At the top of a hopping leg this head joins a 10 mm thigh tube, ending 14 mm below the hip's axis, to the hip shaft, which comes in from the motor's side. Along the axis from the leg's plane, motor side positive, the shaft is 5 mm thick up to −7.1 mm, 6 mm up to 4 mm and an 8 mm square up to 10 mm, and between −6.6 and 4 mm it carries a 24 mm disc and a 19 mm angle sensor; the frame's walls are at ±10.5 mm, the outer one lined with a board 0.8 mm thick. Its two limit switches sit 10.3 mm before and behind the axis and 3.8 mm above it, and its parts stand up to 1.8 mm high. A spacer on the shaft, from the outer bearing, ends at −9 mm. An 8 mm polyurethane sleeve on the frame, from 4.5 to 10.5 mm along the axis, 12.5 mm from it and 145° round from straight down by way of the back, must stop the swing at 60° each way. The motor stalls at 2.4 N m and the knee's spring pulls 59 N on an eye 25 mm below the axis, 13 mm forward and 7.5 mm to the outer side; two a year.

The disc and sensor sit in the middle of the shaft, so the head becomes two ears with an 11.1 mm gap. It is milled from aluminium 6061-T6, 16 × 20 mm and rounded about the axis.

The rear ear, 6 mm thick, does the work. Its 8 mm square hole takes the torque on four flanks and lets the 6 mm shaft through; an M3 set screw takes up the play. The front ear only steadies the shaft in a 5 mm bore and bears on the spacer. It is 1.9 mm thick, so that it clears the board by 0.7 mm, and 10 mm wide, so that it passes the switches.

The gap's floor lies 12.5 mm down, 0.5 mm below the disc. The tube's socket starts 1.5 mm deeper, with two slits and an M3 pinch screw.

Two horns on the rear ear reach out to 14.5 mm and meet the sleeve, one at each end. They touch it √(12.5² − 4²) = 11.8 mm from the axis. A motor stalled there presses with 2400/11.8 = 203 N, so their roots have a 3 mm radius. A cross thread, M3, holds the spring's screw.

The part in FreeCAD (millimetres):

```python
"""Hip block."""

import math
import FreeCAD as App
import Part
from FreeCAD import Vector

HIP_STOP = 60
DRILL_POINT = 118
LEAD_IN = 0.3
HIP_BEARING = (5, 16, 5, 8.5)       # 625: bore, outside, width, inner ring
BLOCK_W, BLOCK_D = 16, 20
SOCKET_D, SOCKET_DEPTH = 10.05, 14          # takes drawn tube at its largest
HOLE_D, HOLE_X, HOLE_Y, HOLE_ROWS = 2.5, 5.25, 7.5, (3, 12)
SLIT, CROSS_SLIT_AT, CROSS_SLIT_DEPTH = 0.8, 7.5, 9
HIP_BLOCK_L = 28
AXLE_D = 5
HIP_FORK_D = 34
HIP_SEAT_Y = HIP_FORK_D / 2 - HIP_BEARING[2]
HIP_SPACER_L = 3
RECESS_R, RECESS_Y = 13.5, HIP_SPACER_L - HIP_SEAT_Y        # the hip block clears the board by 0.7
FRONT_EAR_W = 10                    # passes the limit switches even with the buffer crushed
EAR_GAP, SADDLE_END, SADDLE_W, SADDLE_R, SHOULDER_Z, SLOT_FLOOR_Z = (-7.1, 4), -2.5, 14.4, 2, -9.8, -12.5
HORN_R, HORN_T, HORN_ROOT_R = 14.5, 4, 3                    # on the rear ear: they strike the hip's buffer
STOP_PIN_R = 12.5
STOP_PIN_ANGLE = 145
HIP_BUFFER_D = 8
SQUARE = 8
SQUARE_R = 1
SQUARE_PILOT = 7
BLOCK_SCREW_Y = (EAR_GAP[1] + BLOCK_D / 2) / 2
X, Y, Z = Vector(1, 0, 0), Vector(0, 1, 0), Vector(0, 0, 1)


def point_of(d):
    return d / 2 / math.tan(math.radians(DRILL_POINT / 2))


def bore(kind, at, along, d, depth, blind=False, mouth=0):
    """A hole that is drilled, flat (flat-bottomed), tapped, reamed or bored, as the solids to cut; mouth is its 90 degree countersink."""
    at = Vector(*at)
    tools = [Part.makeCylinder(d / 2, depth, at, along)]
    if mouth:
        tools.append(Part.makeCone(mouth / 2, d / 2, (mouth - d) / 2, at, along))
    if blind and kind == "drilled":
        tools.append(Part.makeCone(d / 2, 0, point_of(d), at + along * depth, along))
    return tools


def seat(kind, at, along, d, depth, blind=False):
    """A reamed or bored seat with its lead-in."""
    return bore(kind, at, along, d, depth, blind, d + 2 * LEAD_IN)


def round_ended(width, length, start, end):
    """A bar from z = -length up to a half round about the axle, between two places in y."""
    r = width / 2
    top = Part.Arc(Vector(r, start, 0), Vector(0, start, r), Vector(-r, start, 0)).toShape()
    sides = Part.makePolygon([Vector(-r, start, 0), Vector(-r, start, -length),
                              Vector(r, start, -length), Vector(r, start, 0)])
    return Part.Face(Part.Wire([top] + sides.Edges)).extrude(Y * (end - start))


def about_axle(r, angle, y=0):
    """A place round an axle along y, at an angle from -z toward -x: the way the leg swings back."""
    return Vector(-r * math.sin(math.radians(angle)), y, -r * math.cos(math.radians(angle)))


def beside(angle, along, aside, y=0):
    """A point of a side view: along a ray at that angle about the axle, and aside toward greater angles."""
    return about_axle(along, angle, y) + about_axle(aside, angle + 90)


def socket_bores(length, spare, spare_front):
    """The end that all tube blocks share, at z = -length: socket, pinch screw and spare holes (side in y, row; in front only the rows)."""
    first, second = (row - length for row in HOLE_ROWS)
    pinch = (BLOCK_W / 2, HOLE_Y, first)
    return [
        seat("bored", (0, 0, -length), Z, SOCKET_D, SOCKET_DEPTH, True),
        bore("tapped", pinch, -X, 3, BLOCK_W),
        bore("drilled", pinch, -X, 3.2, BLOCK_W / 2),
        *(bore("drilled", (BLOCK_W / 2, side * HOLE_Y, (first, second)[row]), -X, HOLE_D, BLOCK_W) for side, row in spare),
        *(bore("drilled", (side * HOLE_X, -BLOCK_D / 2, (first, second)[row]), Y, HOLE_D, 4, True) for row in spare_front for side in (-1, 1)),
    ]


def socket_slits(length):
    """Frees the socket's jaws: a slit along the tube and one across it."""
    return [
        Part.makeBox(SLIT, BLOCK_D / 2, CROSS_SLIT_AT, Vector(-SLIT / 2, 0, -length)),
        Part.makeBox(BLOCK_W, CROSS_SLIT_DEPTH, SLIT,
                     Vector(-BLOCK_W / 2, BLOCK_D / 2 - CROSS_SLIT_DEPTH, CROSS_SLIT_AT - length - SLIT / 2)),
    ]


ANCHOR = (BLOCK_W / 2, -HOLE_Y, HOLE_ROWS[0] - HIP_BLOCK_L)
HIP_BLOCK_BORES = [bore("flat", (0, BLOCK_D / 2, 0), -Y, SQUARE_PILOT, BLOCK_D / 2 - EAR_GAP[0], True),
                   seat("reamed", (0, EAR_GAP[0], 0), -Y, AXLE_D, EAR_GAP[0] - RECESS_Y),
                   *socket_bores(HIP_BLOCK_L, [(1, 1), (-1, 1)], (0, 1)),
                   bore("tapped", ANCHOR, -X, 3, BLOCK_W),
                   bore("tapped", (-BLOCK_W, BLOCK_SCREW_Y, 0), X, 3, BLOCK_W - SQUARE / 2)]


def horned_ear():
    """The rear ear; the radial face of each horn touches the buffer at one end of the swing."""
    clear = HIP_STOP + math.degrees(math.asin(HIP_BUFFER_D / 2 / STOP_PIN_R))
    start, end = EAR_GAP[1], BLOCK_D / 2
    ear = round_ended(BLOCK_W, HIP_BLOCK_L, start, end)
    disc = Part.makeCylinder(HORN_R, end - start, Vector(0, start, 0), Y)
    reach = 2 * HORN_R              # the disc trims the horns
    for side, thick in ((-1, reach), (1, HORN_T)):
        corners = ((0, 0), (reach, 0), (reach, side * thick), (0, side * thick), (0, 0))
        outline = Part.makePolygon([beside(STOP_PIN_ANGLE + side * clear, *corner, start) for corner in corners])
        ear = ear.fuse(Part.Face(outline).extrude(Y * (end - start)).common(disc))
    ear = ear.removeSplitter()
    # inside corners as the cutter leaves them
    roots = [e for e in ear.Edges
             if e.BoundBox.YLength > 1
             and abs(e.CenterOfMass.x) < BLOCK_W / 2 + 0.01
             and abs(e.CenterOfMass.z) > 0.01
             and e.CenterOfMass.z > -HIP_BLOCK_L + 0.01]
    return ear.makeFillet(HORN_ROOT_R, roots)


block = round_ended(BLOCK_W, HIP_BLOCK_L, -BLOCK_D / 2, EAR_GAP[1])
block = block.fuse(horned_ear()).removeSplitter()
block = block.cut(Part.makeCylinder(RECESS_R, BLOCK_D, Vector(0, RECESS_Y, 0), -Y))

# the gap between the ears, and the sides of the front ear
gap = EAR_GAP[1] - EAR_GAP[0]
block = block.cut(Part.makeBox(2 * BLOCK_W, gap, HIP_BLOCK_L, Vector(-BLOCK_W, EAR_GAP[0], SHOULDER_Z)))
for x in (-FRONT_EAR_W / 2 - BLOCK_W, FRONT_EAR_W / 2):
    block = block.cut(Part.makeBox(BLOCK_W, BLOCK_D / 2, HIP_BLOCK_L, Vector(x, EAR_GAP[0] - BLOCK_D / 2, SHOULDER_Z)))

# a flat-floored saddle
saddle_h = SHOULDER_Z - SLOT_FLOOR_Z
saddle = Part.makeBox(SADDLE_W, gap, saddle_h, Vector(-SADDLE_W / 2, EAR_GAP[0], SLOT_FLOOR_Z))
saddle = saddle.makeFillet(SADDLE_R, [e for e in saddle.Edges if e.BoundBox.ZLength > 1])
block = block.cut(saddle)
block = block.cut(Part.makeBox(2 * BLOCK_W, EAR_GAP[1] - SADDLE_END, saddle_h, Vector(-BLOCK_W, SADDLE_END, SLOT_FLOOR_Z)))

square = Part.makeBox(SQUARE, BLOCK_D / 2 - EAR_GAP[1], SQUARE, Vector(-SQUARE / 2, EAR_GAP[1], -SQUARE / 2))
square = square.makeFillet(SQUARE_R, [e for e in square.Edges if e.BoundBox.YLength > 1])
block = block.cut(square).removeSplitter()
rim = [e for e in block.Edges
       if e.CenterOfMass.y > BLOCK_D / 2 - 0.01
       and abs(e.CenterOfMass.x) < SQUARE / 2 + 0.01
       and abs(e.CenterOfMass.z) < SQUARE / 2 + 0.01]
block = block.makeChamfer(LEAD_IN, rim)

for tools in HIP_BLOCK_BORES:
    for tool in tools:
        block = block.cut(tool)
for slit in socket_slits(HIP_BLOCK_L):
    block = block.cut(slit)

result = block.removeSplitter()
Part.show(result)
```
